Design the worm between a small motor and the gears that move a glass-climbing robot. With the motor off, the robot's weight must not turn it back.

The acetal wheel has 30 right-handed helical teeth: normal module 0.6, pressure angle 20 degrees, helix angle 4.9 degrees, face 5 mm. One turn of the worm moves it one tooth. With the wheel's axis as datum, the worm's axis crosses at 90 degrees, 12.5 mm away.

The motor's shaft is 2.3 mm thick. It has a knurl of 2.43 mm over its crests, reaching 5 mm to each side of the datum. Bronze thrust faces, 5 and 7 mm across, stand 6.1 mm to either side.

It turns at 7,000 rpm in grease, with 8 mN m, at most 19. Thrust is up to 25 N both ways. 200,000 a year.

The wheel fixes the thread. Its pitch radius is 9.03 mm, which leaves 3.47 mm for the worm. One start with a lead of 1.892 mm then climbs at about 5 degrees. It locks as long as friction stays above roughly 0.08, so greased brass on acetal should hold, but this has to be tested.

Free-cutting brass runs well against acetal. The piece is turned, reamed and threaded from bar in one chucking, so thread and bore share one axis; at 7,000 rpm a worm off centre would be heard.

The bore is reamed to 2.381 mm, 0.05 mm under the knurl, and is pressed on without key or screw. About 1.5 mm of brass remains under the thread's root. The length of 12 mm covers the whole knurl and leaves 0.1 mm of play at each thrust face. Both ends are chamfered by 0.5 mm, and the bore has a lead-in for pressing.

The model, in build123d:

```python
"""Worm. One start, right-handed; z = 0 in its middle, where a groove lies on +X"""

import math
from build123d import *

MODULE = 0.6
WORM_ANGLE = 20
WORM_TEETH = 30
WORM_Y = 12.5
WORM_LENGTH = 12.0
LEAD_ANGLE = 4.9
WORM_BACKLASH = 0.05
WORM_MODULE = MODULE / math.cos(math.radians(LEAD_ANGLE))
WORM_R, WORM_LEAD = WORM_Y - WORM_MODULE * WORM_TEETH / 2, round(math.pi * WORM_MODULE, 3)


def polygon(points, radius=0.0):
    area = sum(a[0] * b[1] - b[0] * a[1] for a, b in zip(points, [*points[1:], points[0]]))
    with BuildSketch() as s:
        Polygon(*(points if area > 0 else points[::-1]), align=None)
        if radius:
            fillet(s.vertices(), radius)
    return s.sketch


def revolved(points):
    """Points are (radius, z)."""
    with BuildPart() as p:
        revolve(Plane.XZ * polygon(points), Axis.Z)
    return p.part


def turned(*points, mode=Mode.ADD):
    add(revolved(points), mode=mode)


def bore(diameter, z0, z1, draft=0.0, lead_in=0.0):
    """A hole from its mouth on z0."""
    r, way = diameter / 2, math.copysign(1, z1 - z0)
    mouth = [(r + lead_in, z0), (r, z0 + way * lead_in)] if lead_in else [(r, z0)]
    turned((0, z0), *mouth, (r - abs(z1 - z0) * math.tan(math.radians(draft)), z1), (0, z1), mode=Mode.SUBTRACT)


WORM_TIP_R, WORM_ROOT_R = WORM_R + MODULE, WORM_R - 1.25 * MODULE
WORM_GROOVE_ROOT = WORM_LEAD / 2 + WORM_BACKLASH - 2.5 * MODULE * math.tan(math.radians(WORM_ANGLE))
WORM_BORE = 2.381

half, over = WORM_LENGTH / 2, WORM_TIP_R + 0.1
narrow = WORM_GROOVE_ROOT / 2
wide = narrow + (over - WORM_ROOT_R) * math.tan(math.radians(WORM_ANGLE))
section = Plane.XZ * polygon([(WORM_ROOT_R, -narrow), (over, -wide), (over, wide), (WORM_ROOT_R, narrow)])
turn = Solid.sweep(section.face(), Wire([Edge.make_helix(WORM_LEAD, WORM_LEAD, WORM_R)]), is_frenet=True)
with BuildPart() as p:
    turned((0, -half), (WORM_TIP_R - 0.5, -half), (WORM_TIP_R, 0.5 - half), (WORM_TIP_R, half - 0.5), (WORM_TIP_R - 0.5, half), (0, half))
    for k in range(-4, 4):
        add(Pos(0, 0, k * WORM_LEAD) * turn, mode=Mode.SUBTRACT)
    bore(WORM_BORE, -half, half, lead_in=0.3)

result = p.part
```
